Two of these pins fix a removable sheet-metal rod holder on an aluminium plate to within 0.05 mm sideways, each time it is laid down by hand. The plate is 6.3 mm thick at the pin and has a blind hole reamed to 3.97 mm, 4.3 mm deep at full size. The holder's lowest sheet is 0.7 mm thick with a 4.1 mm hole or slot; above it lies a 1.2 mm sheet with a 4.5 mm hole, closed on top. The holder comes back wet with solvent, and we need 80 pins a year.

Only the lowest sheet locates, so the pin needs full diameter over just 0.7 mm above the plate. At 4 mm in a 4.1 mm hole it gives the ±0.05 mm asked for.

Above that, a 1 mm cone narrows to 2 mm and leads the holder on when it is laid down a little off. The pin then stands 1.7 mm high, 0.2 mm under the closed top at 1.9 mm, so the holder rests on the plate and not on its pins.

The other 4.3 mm sit in the plate. Bar ground to 4 mm h6 is a press fit in the 3.97 mm hole and needs no glue that solvent could loosen. A 0.3 mm chamfer starts it straight.

Stainless 303 resists the solvents and turns well. The ground surface stays as bought; only the ends are turned.

CAD program (CadQuery, mm):

```python
"""Locating pin."""

import cadquery as cq

LEAD_IN = 0.3
LOCATOR_D = 4
LOCATOR_L = 6
LOCATOR_NOSE = 1

# (radius, z) corners
LOCATOR_PROFILE = [
    (0, 0),
    (LOCATOR_D / 2 - LEAD_IN, 0),
    (LOCATOR_D / 2, LEAD_IN),
    (LOCATOR_D / 2, LOCATOR_L - LOCATOR_NOSE),
    (LOCATOR_D / 2 - LOCATOR_NOSE, LOCATOR_L),
    (0, LOCATOR_L),
]

result = (
    cq.Workplane("XZ")
    .polyline(LOCATOR_PROFILE)
    .close()
    .revolve(360, (0, 0, 0), (0, 1, 0))
)
```
